- Purpose: front housing of a tilting tracking camera; it also holds the idle end of the tilt axis.
- Datum: tilt axis along y, x rearward, z up. The lens looks toward -x.
- Idle pin: 5 mm, y -18.1 to -20.8, from a flat boss at y = -18.1.
- Board: 53 x 51 mm, centred on y = 8.5, z -2.5 to 48.5, front face x = -12.4; front parts up to 1.3 mm high. M3 bolts from a clamp behind pass at y = -2 and 19, z = 1, and reach x = -18.8.
- Lens holder: 17 mm square at z = 40, with 4.6 mm ears 20 mm apart. Colour LED at y = 8.5, z = 2.5. USB socket at the +y edge, z = 8.
- Teach plunger: 5 mm, upright at x = -7.3, y = -9.5; its 7 mm flange tops out at z = 52.4.
- Leads need an anchor on the +y side. A screwdriver passes there along x = 0, z = 19.4.
- Push of 20 N from the side; indoor use; 500 a year.

A shallow box, open behind and below, lets the board drop in from the back. It is ABS, printed face down, with a 1.6 mm face and 2.4 mm walls. The eye and plunger guide lie sideways in that print, so they are drilled. One jig drills the eye together with the bolt holes, which keeps the pivot in place relative to the clamp.

The near wall starts at y = -18.6, 0.5 mm outside the pin's boss. Its 5.4 mm eye has 2.1 mm of material round it in a rounded lobe. Bolt holes of 3.1 mm make the M3 bolts locate as well as clamp.

Bosses and side ledges hold the board 2 mm off the face, clear of its 1.3 mm parts. The lens window has 0.3 mm of play all round. Notches free the LED and the USB plug.

The plunger's guide is 5.4 mm, too small for its flange. On the far wall a lug with a 5 mm square eye takes a cable tie, and the screwdriver passes through the same eye.

The model, in FreeCAD:

```python
"""Camera case."""

import math
import FreeCAD as App
import Part
from FreeCAD import Vector

LEAD_IN = 0.3  # chamfer on the inner mouths of the eye and the plunger guide
SERVO_L = 22.8
SERVO_AXIS = 5.9  # from the lower end of the servo that tilts the case; its upper screw is the one that the screwdriver turns
SERVO_MID = SERVO_AXIS - SERVO_L / 2
TAB_PITCH = 27.8
CASE_W, CASE_H, CASE_D = 59, 60, 13.5
CASE_FRONT, CASE_NEAR = -16, -21
CASE_WALL = 2.4
CASE_FACE_T = 1.6
EYE_R, EYE_D, EYE_RUNOUT_Z = 4.8, 5.4, 12
CASE_BACK, CASE_FAR, CASE_TOP = CASE_FRONT + CASE_D, CASE_NEAR + CASE_W, CASE_H - EYE_R
CASE_MID = CASE_NEAR + CASE_W / 2
BOLT_PITCH, BOLT_Z, BOLT_BOSS_D = 21, 1, 7
BOLT_FIT_D = 3.1  # in the case and the clamp behind: the bolts are their dowels too, and keep the eye in place relative to the clamp
BOLT_YS = (CASE_MID - BOLT_PITCH / 2, CASE_MID + BOLT_PITCH / 2)
NOTCH_W, NOTCH_TOP = 11, 7.6
PEEP_D, PEEP_FROM_SIDE, PEEP_FROM_TOP = 2.6, 5.5, 6.3
LEDGE_W, WINDOW_PLAY = 1.8, 0.3
USB_NOTCH_W = 12
BOARD_H = 51
BOARD_T = 1.6
BOARD_BOTTOM, BOARD_X = -2.5, -12.4
BOARD_BACK = BOARD_X + BOARD_T
LENS_Z = 40
USB_Z = 8
SWITCH_W = 7
BUTTON_X = -18
PLUNGER_HOLE_D = 5.4
PLUNGER_AT = (BOARD_BACK + SWITCH_W / 2, CASE_MID + BUTTON_X)
HOLDER_W = 17
HOLDER_PITCH = 20
HOLDER_EAR_D = 4.6
TAB_ZS = (-SERVO_MID - TAB_PITCH / 2, -SERVO_MID + TAB_PITCH / 2)
TIE_BAR_W = 5.6  # the bar of the lug, which the tie goes round
TIE_LUG_W, TIE_EYE = 10, 5  # the eye lies on the axis of the screwdriver, which goes through it
CASE_TIE_X, CASE_TIE_Z = (TIE_EYE + TIE_BAR_W) / 2, TAB_ZS[1]


def tangent_point(point, centre, radius, side):
    """Where a line from point touches the circle; side 1 or -1 picks which of the two."""
    dx, dy = point[0] - centre[0], point[1] - centre[1]
    angle = math.atan2(dy, dx) + side * math.acos(radius / math.hypot(dx, dy))
    return centre[0] + radius * math.cos(angle), centre[1] + radius * math.sin(angle)


inner = CASE_FRONT + CASE_FACE_T
runout = (CASE_BACK, EYE_RUNOUT_Z)
to_back = Vector(1, 0, 0)

case = Part.makeBox(CASE_D, CASE_W, CASE_H, Vector(CASE_FRONT, CASE_NEAR, -EYE_R))

# lobe for the pivot eye
touch = tangent_point(runout, (0, 0), EYE_R, -1)
corner = Vector(CASE_BACK, CASE_NEAR, -EYE_R)
arc_start = Vector(0, CASE_NEAR, -EYE_R)
arc_end = Vector(touch[0], CASE_NEAR, touch[1])
runout_end = Vector(runout[0], CASE_NEAR, runout[1])
outline = Part.Wire([
    Part.LineSegment(corner, arc_start).toShape(),
    Part.Arc(arc_start, Vector(EYE_R, CASE_NEAR, 0), arc_end).toShape(),
    Part.LineSegment(arc_end, runout_end).toShape(),
    Part.LineSegment(runout_end, corner).toShape(),
])
lobe = Part.Face(outline).extrude(Vector(0, CASE_WALL, 0))
case = case.fuse(lobe).removeSplitter()
case = case.makeChamfer(0.3, [e for e in case.Edges if abs(e.CenterOfMass.x - CASE_FRONT) < 1e-4])

# open behind and below
case = case.cut(Part.makeBox(CASE_D, CASE_W - 2 * CASE_WALL, CASE_H - CASE_WALL,
                             Vector(inner, CASE_NEAR + CASE_WALL, -EYE_R)))

# bosses and ledges under the board
supports = [Part.makeCylinder(BOLT_BOSS_D / 2, BOARD_X - inner, Vector(inner, y, BOLT_Z), to_back) for y in BOLT_YS]
for y in (CASE_NEAR + CASE_WALL, CASE_FAR - CASE_WALL - LEDGE_W):
    supports.append(Part.makeBox(BOARD_X - inner, LEDGE_W, BOARD_H, Vector(inner, y, BOARD_BOTTOM)))
case = case.multiFuse(supports).removeSplitter()

depth = BOARD_X - CASE_FRONT
# window for the lens holder
window_w = HOLDER_W + 2 * WINDOW_PLAY
ear_d = HOLDER_EAR_D + 2 * WINDOW_PLAY
openings = [
    Part.makeBox(depth, window_w, window_w, Vector(CASE_FRONT, CASE_MID - window_w / 2, LENS_Z - window_w / 2)),
    Part.makeBox(depth, HOLDER_PITCH, ear_d, Vector(CASE_FRONT, CASE_MID - HOLDER_PITCH / 2, LENS_Z - ear_d / 2)),
]
for y in (CASE_MID - HOLDER_PITCH / 2, CASE_MID + HOLDER_PITCH / 2):
    openings.append(Part.makeCylinder(ear_d / 2, depth, Vector(CASE_FRONT, y, LENS_Z), to_back))
# notch for the colour LED
notch_z = NOTCH_TOP - NOTCH_W / 2
openings.append(Part.makeBox(depth, NOTCH_W, notch_z + EYE_R + 1,
                             Vector(CASE_FRONT, CASE_MID - NOTCH_W / 2, -EYE_R - 1)))
openings.append(Part.makeCylinder(NOTCH_W / 2, depth, Vector(CASE_FRONT, CASE_MID, notch_z), to_back))
for y in BOLT_YS:
    openings.append(Part.makeCylinder(BOLT_FIT_D / 2, depth, Vector(CASE_FRONT, y, BOLT_Z), to_back))
openings.append(Part.makeCylinder(PEEP_D / 2, depth,
                                  Vector(CASE_FRONT, CASE_NEAR + PEEP_FROM_SIDE, CASE_TOP - PEEP_FROM_TOP), to_back))
for opening in openings:
    case = case.cut(opening)

# notch for the USB plug
usb_depth = 2 * CASE_WALL + 1
case = case.cut(Part.makeBox(CASE_D, usb_depth, USB_NOTCH_W,
                             Vector(inner, CASE_FAR - usb_depth / 2, USB_Z - USB_NOTCH_W / 2)))

# lug for the tie that takes the leads' pull off their plugs
lug = Part.makeBox(CASE_TIE_X + TIE_BAR_W / 2 - CASE_BACK, CASE_WALL, TIE_LUG_W,
                   Vector(CASE_BACK, CASE_FAR - CASE_WALL, CASE_TIE_Z - TIE_LUG_W / 2))
lug = lug.makeFillet(2, [e for e in lug.Edges if abs(e.Length - CASE_WALL) < 1e-4 and e.CenterOfMass.x > 0])
lug = lug.cut(Part.makeBox(TIE_EYE, CASE_WALL, TIE_EYE,
                           Vector(-TIE_EYE / 2, CASE_FAR - CASE_WALL, CASE_TIE_Z - TIE_EYE / 2)))
case = case.fuse(lug).removeSplitter()

# guide of the teach plunger
guide_at = Vector(*PLUNGER_AT, CASE_TOP - CASE_WALL)
case = case.cut(Part.makeCylinder(PLUNGER_HOLE_D / 2, CASE_WALL, guide_at))
case = case.cut(Part.makeCone(PLUNGER_HOLE_D / 2 + LEAD_IN, PLUNGER_HOLE_D / 2, LEAD_IN, guide_at))

eye_at, outward = Vector(0, CASE_NEAR + CASE_WALL, 0), Vector(0, -1, 0)
case = case.cut(Part.makeCylinder(EYE_D / 2, CASE_WALL, eye_at, outward))
case = case.cut(Part.makeCone(EYE_D / 2 + LEAD_IN, EYE_D / 2, LEAD_IN, eye_at, outward))

result = case.removeSplitter()
Part.show(result)
```
